A cross plate stands on the floor of a small vehicle's welded chassis and ties floor, shelf, walls and pivot lugs together. Datum: on the ground at mid-length and mid-width; x across, y to the rear, z up.

- Its front face lies at y = 215.
- Floor: top at z = 32, 5 mm thick, and may be slotted to suit.
- Shelf behind: underside at z = 100, x = ±150, starting at y = 217. Two posts on it, at x = ±135 and y = 254, each press down with up to 1.2 kN.
- Two side walls end at y = 215, at x = 178 to 183 on each side, z = 32 to 96. The plate must back at least their lowest 20 mm.
- Two pivot lugs end against it at x = 243 to 248 on each side, z = 32 to 58.
- Two ribs run back from it at x = ±120.
- Swinging arms pass over it outside x = ±183: stay below z = 70 there.
- Dry indoor use; 100 a year.

Everything this plate meets is flat and welded, so it is one flat blank: 5 mm S235, laser cut, welded in and powder coated with the chassis.

It is 504 mm wide, enough to back both pivot lugs. Between x = ±178 it rises 68 mm from the floor to the shelf. Outside that it steps down to z = 58, level with the lugs' ends and 12 mm under the limit for the swinging arms. That still backs the lowest 26 mm of the side walls.

Two tabs, each 30 mm wide, drop into slots in the floor and set its position for welding. They are 4 mm deep in a 5 mm floor, so nothing stands out below.

The posts load the plate edgewise. The shelf covers only the rear 3 mm of the top edge. Even if one post's 1.2 kN came down on 50 mm of that, it is 1,200 / (50 × 3) = 8 MPa, where S235 yields at 235. A 60 × 30 mm window with rounded corners lies in the middle.

CAD program (FreeCAD, mm):

```python
"""Rear bulkhead. Drawn at the vehicle's front, at y = -215 to -220: a half turn about z brings it to its place. The swinging arms pass over its steps."""

import FreeCAD as App
import Part
from FreeCAD import Vector

STEEL = 5
TAB = 30
FLOOR_Z = 32
SHELF_Z = 100
WALL_X = 178
BULKHEAD_Y = 215
BULKHEAD_X = 252
BULKHEAD_STEP = 58


def slab(points, y, t):
    """Extrudes an outline in (x, z) from y along -y."""
    corners = [Vector(x, y, z) for x, z in points]
    face = Part.Face(Part.makePolygon(corners + corners[:1]))
    return face.extrude(Vector(0, -t, 0))


BULKHEAD_TABS = (-60, 60)


def tabs(centres, z, way):
    """Corners of the tabs along an edge, in rising order."""
    reach = z + way * (STEEL - 1)
    return [p for c in centres for p in ((c - TAB / 2, z), (c - TAB / 2, reach), (c + TAB / 2, reach), (c + TAB / 2, z))]


top_corners = [(BULKHEAD_X, BULKHEAD_STEP), (WALL_X, BULKHEAD_STEP), (WALL_X, SHELF_Z)]

plate = slab([(-BULKHEAD_X, FLOOR_Z), *tabs(BULKHEAD_TABS, FLOOR_Z, -1), (BULKHEAD_X, FLOOR_Z), *top_corners, *((-x, z) for x, z in top_corners[::-1])], -BULKHEAD_Y, STEEL)

window = Part.makeBox(60, STEEL, SHELF_Z - 18 - (FLOOR_Z + 20), Vector(-30, -BULKHEAD_Y - STEEL, FLOOR_Z + 20))
window = window.makeFillet(10, [e for e in window.Edges if abs(e.Length - STEEL) < 1e-6])

result = plate.cut(window)
Part.show(result)
```
